When an operator swings the lever of a fuse switch, this pin pushes the two drive plates that load the main spring. Heights count up from the outer face of the lever's lower arm: the glass-filled nylon arms lie at 0 to 4.5 and 95.5 to 100 mm, with 7.96 mm holes; the drive plates lie at 17.3 to 21.3 and 74.7 to 78.7 mm; bracket and frame plates between them have slots 8.6 mm wide; and an over-centre spring of 2 mm wire hooks on at −11 mm, pulling with up to 133 N. The pin goes in from above with the lever already in place, and 250 N of hand force, 193 mm from a pivot that is 27 mm from the pin, puts 250 × 193 / 27 = 1,790 N on the plates; 3,000 a year.

Bending decides the material. Each arm pushes with about 895 N, and the middle of the upper one stands 21 mm from that of its drive plate. On an 8 mm pin that gives 895 × 21 / 50.3 = 374 MPa. Structural steel with a yield point of 355 MPa would have no reserve, and the 8.6 mm slots leave no room for a thicker pin. Quenched and tempered 42CrMo4 has ample reserve.

The pin is plain bright bar, faced and chamfered, without a head, so that it can be pushed down through both arms and all the slots. A diamond knurl on the upper end, which goes in last, bites into the nylon and holds it. A plain end would have only 0.04 mm of press in nylon, which creeps. The top 4 mm is therefore knurled to 8.2 mm across, 0.24 mm more than the hole, and lies wholly within the 4.5 mm arm. The model shows the knurl as a smooth band of that size.

It is 119 mm long: flush with the upper arm and 19 mm out below the lower one. There a groove 2.5 mm wide and 6 mm in diameter takes the spring's 2 mm hook, and the full diameter below it keeps the hook from slipping off.

The model, in CadQuery:

```python
"""Push pin, its knurl drawn as a smooth band. The outer face of the lever's lower arm, the brief's zero, is at Z = 96 here."""

import cadquery as cq

HANDLE_Z = (96, 196)
HANDLE_PIN = 8
HANDLE_SPRING_Z = 85
SPRING_GROOVE = (6, 2.5)
PUSH_PIN_Z = (HANDLE_SPRING_Z - 8, HANDLE_Z[1])
KNURL = (8.2, 4)  # diameter over its points, and length; diamond, 0.5 pitch

pin = (
    cq.Workplane("XY", origin=(0, 0, PUSH_PIN_Z[0]))
    .circle(HANDLE_PIN / 2)
    .extrude(PUSH_PIN_Z[1] - KNURL[1] - PUSH_PIN_Z[0])
    .faces(">Z")
    .workplane()
    .circle(KNURL[0] / 2)
    .extrude(KNURL[1])
    .faces("<Z or >Z")
    .edges()
    .chamfer(0.5)
)

groove = (
    cq.Workplane("XY", origin=(0, 0, HANDLE_SPRING_Z - SPRING_GROOVE[1] / 2))
    .circle(HANDLE_PIN)
    .circle(SPRING_GROOVE[0] / 2)
    .extrude(SPRING_GROOVE[1])
)

result = pin.cut(groove)
```
